- Guard over the outlet of a boat's ducted thruster. No gap may admit a 12 mm finger, and the jet should lose as little area as possible.
- Two thrusters a boat, so 20 a year.
- Datum: the duct's end face, z = 0, on its axis; z points downstream.
- Duct: bore 62 mm, outside 65.2 mm at the end.
- Four round lugs, 8 mm across, flush with the end face on a 71 mm circle at 45° to the vertical. Each has an M3 thread.
- The propeller's shaft ends at z = −1.5 and turns at up to 4,400 rpm.
- Under water all the time, with weed and grit; thrust up to 25 N.

The finger sets the pattern. A plain cross in a 62 mm bore leaves openings for a 24 mm ball. One ring is not enough either: to close the middle its radius must stay under 16.5 mm, and then almost 14 mm stays open outside it. Two rings, 18 and 40 mm across, bring the widest gap down to 10.4 mm.

The cross bars are 2 mm wide and the rings 1.2 mm. Together they cover about 445 of the bore's 3,019 mm², or 15 %. All are 4 mm deep along the flow, which adds stiffness without blocking more water.

The bars run straight to the four lugs, so a push on the middle goes directly to the screws. The outer rim starts at the bore's edge and takes nothing from the jet.

PETG does not corrode. Printed flat, the bars bend along their layers. The underside is plain, which keeps it 1.5 mm clear of the shaft.

CAD program (build123d, mm):

```python
"""Outlet grille."""

import math
from build123d import *

CLEAR = {3: 3.4, 4: 4.5, 6: 6.6}
NOZZLE_BORE = 62
GRILLE_T = 4
GRILLE_BAR = 2
GRILLE_RINGS = (18, 40)
RING_T = 1.2
LUG_D = 8
LUG_PCD = 71
MOTOR_PCD = 19
MOTOR_HOLES, LUGS = ([(pcd / 2 * math.cos(math.radians(a)), pcd / 2 * math.sin(math.radians(a))) for a in (45, 135, 225, 315)] for pcd in (MOTOR_PCD, LUG_PCD))

with BuildPart() as grille:
    with BuildSketch():
        for d, width in ((NOZZLE_BORE + GRILLE_BAR, GRILLE_BAR), *[(d, RING_T) for d in reversed(GRILLE_RINGS)]):
            Circle((d + width) / 2)
            Circle((d - width) / 2, mode=Mode.SUBTRACT)
        for angle in (45, -45):
            Rectangle(LUG_PCD, GRILLE_BAR, rotation=angle)
        with Locations(*LUGS):
            Circle(LUG_D / 2)
            Circle(CLEAR[3] / 2, mode=Mode.SUBTRACT)
    extrude(amount=GRILLE_T)

result = grille.part
```
